A lamp at the end of a drone's arm has a circuit board under a clear cover, and rain must not reach the LEDs.

The seal lies between two flat faces in a round pocket of 38 mm bore:
- on one side the board, 37.4 mm in diameter, with one edge cut flat 16.5 mm from its centre and the gap filled flush by the housing;
- on the other the cover's rim, 37.6 mm outside, with a 30 mm opening that is flattened at the top.

With the cover's two small screws in, the faces stand 2 mm apart. The screws go in from the sides, so they cannot be tightened to add pressure. Expect vibration, sun and frost. Quantity: 200 a year.

Since the screws fix the gap, the seal has to bring its own pressure. That calls for a soft material: a solid rubber ring would push hard on a thin board and a small cover. I use closed-cell silicone sponge, 3 mm thick, which the 2 mm gap squeezes by a third.

The ring is 37.4 mm outside, so it drops into the 38 mm pocket and centres itself. Its bore is 30 mm, no smaller than the cover's opening, so it shades no light. That leaves a band 3.7 mm wide. At the board's flat edge, 1.5 mm of the band still lies on the board itself, which closes the joint there.

It is a plain flat ring, laser-cut from sheet without a tool.

The model, in CadQuery:

```python
"""Lamp gasket."""

import cadquery as cq

LAMP_BORE = 38
LAMP_GASKET = 3
LAMP_BOARD_D = LAMP_BORE - 0.6


def tube(d, wall, length):
    return cq.Workplane("XY").circle(d / 2).circle(d / 2 - wall).extrude(length)


result = tube(LAMP_BOARD_D, (LAMP_BOARD_D - LAMP_BORE + 8) / 2, LAMP_GASKET)
```
